A spraying drone stands on two skid tubes, each carrying two legs, and every leg must be joined to its skid after both tubes are in place; two of these pieces close round each joint, which makes 24,000 a year. Both tubes are 20 mm across and meet at right angles, the leg ending 11 mm from the skid's axis, and a foam sleeve on the skid begins 29 mm from the leg's axis while the ground lies 26 mm below the skid's and other fittings start 90 mm up the leg. A 2 g landing with a full tank puts about 200 N into each joint, on wet ground and in farm chemicals.

I make both pieces alike, so one die serves all 24,000. Each half has a clearance hole on one side of the leg and an M4 thread on the other. Turned round to face each other, each takes the other's screw.

The halves are A380 die-castings with half-round channels for both tubes, which draw straight from the die. The wall round the tubes is 2.5 mm. The halves stop 0.8 mm apart, so the screws squeeze the tubes and not each other, and neither tube needs a hole.

A half is about 48 mm long on the skid, which keeps it 5 mm clear of the foam. It reaches 44 mm up from the skid's axis, so it grips 33 mm of leg. The screws sit in the corners between leg and skid, 17 mm from both axes, where they clamp both tubes at once. A 2.5 mm web ties the two channels together. If a hard landing makes the leg slip, it comes to rest on the skid after 1 mm.

CAD program (OpenSCAD, mm):

```openscad
// Skid tee. Two halves alike: each takes the other's screw.

$fn = 96;
eps = 0.01;

DRAFT = 1;
CLEAR = 4.5;  // clearance hole, M4
LEG_D = 20;
TEE_L = 48;
TEE_H = 44;
TEE_WALL = 2.5;
TEE_SCREW = 17;
TEE_BOSS_D = 9.5;
TEE_BOSS = 8;
TEE_GAP = 0.8;

TEE_CLEAR = [TEE_SCREW, TEE_SCREW];
TEE_TAPPED = [-TEE_SCREW, TEE_SCREW];

// Rounds the outer corners of an outline.
module rounded(corner) {
    offset(r = corner) offset(delta = -corner) children();
}

// An extrusion of a convex outline whose walls lean in by taper.
module drafted(amount, taper) {
    hull() {
        linear_extrude(eps) children();
        translate([0, 0, amount - eps])
            linear_extrude(eps)
                offset(delta = -amount * tan(taper)) children();
    }
}

module drafted_disc(d, amount, taper) {
    cylinder(h = amount, r1 = d / 2, r2 = d / 2 - amount * tan(taper));
}

// The run along the skid and the branch up the leg.
module tee_pipes(d, length) {
    rotate([0, 90, 0]) cylinder(h = length, d = d, center = true);
    rotate([-90, 0, 0]) cylinder(h = TEE_H, d = d);
}

// One half: x along the skid, y up the leg, z = 0 in the plane of both.
module tee_casting() {
    d = LEG_D + 2 * TEE_WALL;
    face = TEE_GAP / 2;

    difference() {
        intersection() {
            union() {
                tee_pipes(d, TEE_L);
                translate([0, 0, face])
                    drafted(TEE_WALL, 2)
                        rounded(3)
                            polygon([
                                [-TEE_L / 2, 5], [TEE_L / 2, 5], [TEE_L / 2, 22],
                                [8, TEE_H - 4], [-8, TEE_H - 4], [-TEE_L / 2, 22]
                            ]);
                for (p = [TEE_CLEAR, TEE_TAPPED])
                    translate([p[0], p[1], face])
                        drafted_disc(TEE_BOSS_D, TEE_BOSS - face, 2);
            }
            translate([0, TEE_H / 2 - 10.2, face])
                drafted(d, DRAFT)
                    rounded(1)
                        square([TEE_L - 0.4, TEE_H + 20], center = true);
        }
        tee_pipes(LEG_D, 2 * TEE_L);
        translate(TEE_CLEAR)
            drafted_disc(CLEAR + 0.6, TEE_BOSS + eps, 2.5);
    }
}

difference() {
    tee_casting();
    translate(TEE_TAPPED) cylinder(h = TEE_BOSS + eps, d = 4);
}
```
